Background: a ball caster's housing is open on top. This part shuts the balls in and sits between the housing and the circuit board above. Datum: the housing's top face, on the ball's axis.

- The board's underside is 1.2 mm above the datum.
- The board has two 1.4 mm locating holes 8 mm apart and two 2.4 mm screw holes 17 mm apart, on one line through the axis.
- The housing's bore is 12.45 mm. The 12 mm ball's top is 1.2 mm below the datum.
- Four 2 mm support balls lie in 2.3 mm pockets at 6.06 mm radius, their tops 2.7 mm down, at 45 degrees to the line of holes.
- They push up with 3 N in all.
- The closed caster must hold together before it is mounted.
- Quantity: 2,000 a year.

The 1.2 mm gap to the board sets the plate's thickness, so the cover doubles as the spacer. Its 15.4 mm disc has two ears with 2.4 mm holes for the screws.

A ring-shaped spigot, 2.2 mm deep, enters the housing with 0.05 mm clearance on the radius. Four small ribs on it are flattened as it is pressed in, and they hold the unit together. The ring is hollow, so the large ball's top stays clear.

Four pegs, 2.7 mm long, reach down to the support balls and pass their 3 N straight to the plate and the board. They sit in the balls' pockets, so the cover goes in only at steps of 90 degrees, and its ears show which is right.

On top, two 1.3 mm pegs locate the caster in the board. PA6 takes the crushing of the ribs, and all features draw along one axis, so a two-plate mould is enough.

The model, in OpenSCAD:

```openscad
// Caster cover. Pressed into the housing, it shuts the balls in.

$fn = 96;

EPS = 0.01;
DRAFT = 0.6;  // degrees, in the housing's bore
SLOPE = tan(DRAFT);
MOTOR_H = 10;
WHEEL_D = 42;
CRUSH = 0.1;  // how far the spigot's four ribs overlap the housing
CRUSH_R = 0.25;  // the radius of their tips
AXLE_Z = WHEEL_D / 2;
BOARD_T = 1.6;
TOP = AXLE_Z - MOTOR_H / 2;
UNDER = TOP - BOARD_T;
PEG_D = 1.3;
PEG_H = 1.2;
BALL_D = 12;
BALL_PLAY = 0.15;
CASTER_SCREWS_APART = 17;
CASTER_TURN = 45;
CASTER_HOLE = 2.4;
SMALL_BALL_D = 2;
SMALL_BALL_ANGLE = 30;
COVER_D = 15.4;
COVER_EAR_D = 5.4;
COVER_T = 1.2;  // the red cover is also the spacer under the board
SPIGOT_H = 2.2;
SPIGOT_WALL = 0.9;
SPIGOT_PLAY = 0.05;
CASTER_PEGS_APART = 8;
CASTER_TOP = UNDER - COVER_T;
SMALL_BALL_R = (BALL_D + SMALL_BALL_D) / 2 * cos(SMALL_BALL_ANGLE);
SMALL_BALL_Z = BALL_D / 2 + (BALL_D + SMALL_BALL_D) / 2 * sin(SMALL_BALL_ANGLE);

bore = BALL_D / 2 + BALL_PLAY + SLOPE * (CASTER_TOP - BALL_D / 2);
spigot = bore - SPIGOT_PLAY;

module polar(r, count, start = 0) {
    for (i = [0 : count - 1])
        rotate(start + i * 360 / count) translate([r, 0, 0]) children();
}

module locating_peg(high) {
    rotate_extrude()
        polygon([
            [0, -EPS], [PEG_D / 2, -EPS], [PEG_D / 2, high - 0.3],
            [PEG_D / 2 - 0.3, high], [0, high]
        ]);
}

module plate() {
    linear_extrude(COVER_T) {
        circle(d = COVER_D);
        hull()
            polar(CASTER_SCREWS_APART / 2, 2, -CASTER_TURN) circle(d = COVER_EAR_D);
    }
}

module spigot_ring() {
    rotate_extrude()
        polygon([
            [spigot - SPIGOT_WALL, EPS],
            [spigot - SPIGOT_WALL, 0],
            [spigot - SPIGOT_WALL + 0.05, -SPIGOT_H],
            [spigot - 0.35, -SPIGOT_H],
            [spigot - 0.05, 0.5 - SPIGOT_H],
            [spigot, 0],
            [spigot, EPS]
        ]);
}

module rib() {
    rotate_extrude()
        polygon([
            [0, 0.4 - SPIGOT_H], [CRUSH_R, 0.4 - SPIGOT_H],
            [2 * CRUSH_R, 1 - SPIGOT_H], [2 * CRUSH_R, EPS], [0, EPS]
        ]);
}

module ball_peg() {
    high = CASTER_TOP - SMALL_BALL_Z - SMALL_BALL_D / 2;
    r = SMALL_BALL_D / 2 - 0.05;
    translate([0, 0, -high])
        cylinder(h = high + EPS, r1 = r - high * tan(3), r2 = r);
}

difference() {
    union() {
        plate();
        spigot_ring();
        // ribs on the spigot, which the housing flattens
        polar(bore + CRUSH - 2 * CRUSH_R, 4, 45) rib();
        // pegs that bear on the small balls, and clock the cover in their pockets
        polar(SMALL_BALL_R, 4) ball_peg();
        translate([0, 0, COVER_T])
            polar(CASTER_PEGS_APART / 2, 2, -CASTER_TURN) locating_peg(PEG_H);
    }
    polar(CASTER_SCREWS_APART / 2, 2, -CASTER_TURN)
        translate([0, 0, -EPS]) cylinder(h = COVER_T + 2 * EPS, d = CASTER_HOLE);
}
```
